This box closes the gap that a diffusion pump's heat shield leaves at the oil sight glass, while the user still reads the level through it. Heights are from the shield's foot and distances from the pump's axis: the barrel is 55 mm across and at about 150 C, a 76 mm collar runs round it from 54 to 57 mm, and the glass's clamp plate, 32.6 mm square, is centred at 45 mm with screw heads reaching out to 39.2 mm. The shield, 76 mm across and 54 high, leaves an opening 37.4 mm wide, with two small lugs 35 mm apart at 14 mm up to join to. Oil stands between 37 and 41 mm when cold and between 49 and 54 when running; 1,000 a year, with no press dies.

Folded from one laser-cut blank of 0.8 mm stainless 304, the box needs no die and can be tacked to the shield's lugs. It is 35 mm wide to meet those lugs and 65 high, from 9 to 74 mm.

- **Front:** 40.5 mm from the axis, so its inner face clears the screw heads by about 0.5 mm. Inside it is 33.4 mm wide, 0.4 mm clear of the clamp plate on each side.
- **Back edges:** top and bottom are cut to a 27.6 mm radius, so that the top follows the barrel with 0.1 mm to spare. The sides have 3.6 mm notches that straddle the 3 mm collar.
- **Reading the oil:** a slot 9.5 mm wide runs from 31 to 60 mm, past both level ranges. Fine lines engraved beside it mark 37 and 41 mm on one side for cold oil, and 49 and 54 on the other for hot.

The model, in CadQuery:

```python
"""Window cover. A folded box; its top and bottom follow the barrel, and its sides straddle the collar."""

import cadquery as cq

HEIGHT = 176
BARREL_R = 27.5
FIN_T = 3
COLLAR_Z = 54
SHEET, SHEET_BEND = 0.8, 0.8
COVER_X, COVER_Z, COVER_W, COVER_H, COVER_DEEP, COVER_ARC_R = -40.5, 41.5, 35, 65, 18.5, BARREL_R + 0.1
COVER_NOTCH, COVER_NOTCH_X, SLOT_W, SLOT_Z = FIN_T + 0.6, -34.4, 9.5, (31, 60)
COVER_SIDE_H = COVER_H - 2 * (SHEET + 0.2)
LEVEL_MARKS = [(1, 37), (1, 41), (-1, 49), (-1, 54)]  # side, height: full cold and full hot
MARK_W, MARK_DEPTH, MARK_Y = 0.15, 0.3, (5.5, 12)

bend = SHEET + SHEET_BEND
part = cq.Workplane("XY")
for plane, span, length in (("XY", COVER_W, COVER_H), ("XZ", COVER_H, COVER_W)):
    channel = (
        cq.Workplane(plane, origin=(COVER_X, 0, COVER_Z))
        .moveTo(COVER_DEEP, span / 2)
        .lineTo(bend, span / 2)
        .tangentArcPoint((-bend, -bend))
        .lineTo(0, bend - span / 2)
        .tangentArcPoint((bend, -bend))
        .lineTo(COVER_DEEP, -span / 2)
        .lineTo(COVER_DEEP, SHEET - span / 2)
        .lineTo(bend, SHEET - span / 2)
        .tangentArcPoint((-SHEET_BEND, SHEET_BEND))
        .lineTo(SHEET, span / 2 - bend)
        .tangentArcPoint((SHEET_BEND, SHEET_BEND))
        .lineTo(COVER_DEEP, span / 2 - SHEET)
        .close()
        .extrude(length / 2 - bend, both=True)
    )
    part = part.union(channel) if part.solids().size() else channel

# the flanges widen to close the corners
flanges = cq.Workplane("YZ", origin=(COVER_X + bend, 0, COVER_Z))
sides = flanges.rarray(COVER_W - SHEET, 1, 2, 1).rect(SHEET, COVER_SIDE_H).extrude(COVER_DEEP - bend)
ends = flanges.rarray(1, COVER_H - SHEET, 1, 2).rect(COVER_W, SHEET).extrude(COVER_DEEP - bend)
part = part.union(sides).union(ends)

barrel = cq.Workplane("XY").circle(COVER_ARC_R).extrude(HEIGHT)
notch = cq.Workplane("XY", origin=(0, 0, COLLAR_Z + FIN_T / 2)).box(-2 * COVER_NOTCH_X, COVER_W, COVER_NOTCH)
slot = (
    cq.Workplane("YZ", origin=(COVER_X, 0, sum(SLOT_Z) / 2))
    .slot2D(SLOT_Z[1] - SLOT_Z[0], SLOT_W, 90)
    .extrude(SHEET)
)
marks = (
    cq.Workplane("XY")
    .pushPoints([(COVER_X, way * sum(MARK_Y) / 2, z) for way, z in LEVEL_MARKS])
    .box(2 * MARK_DEPTH, MARK_Y[1] - MARK_Y[0], MARK_W)
)

result = part.cut(barrel).cut(notch).cut(slot).cut(marks)
```
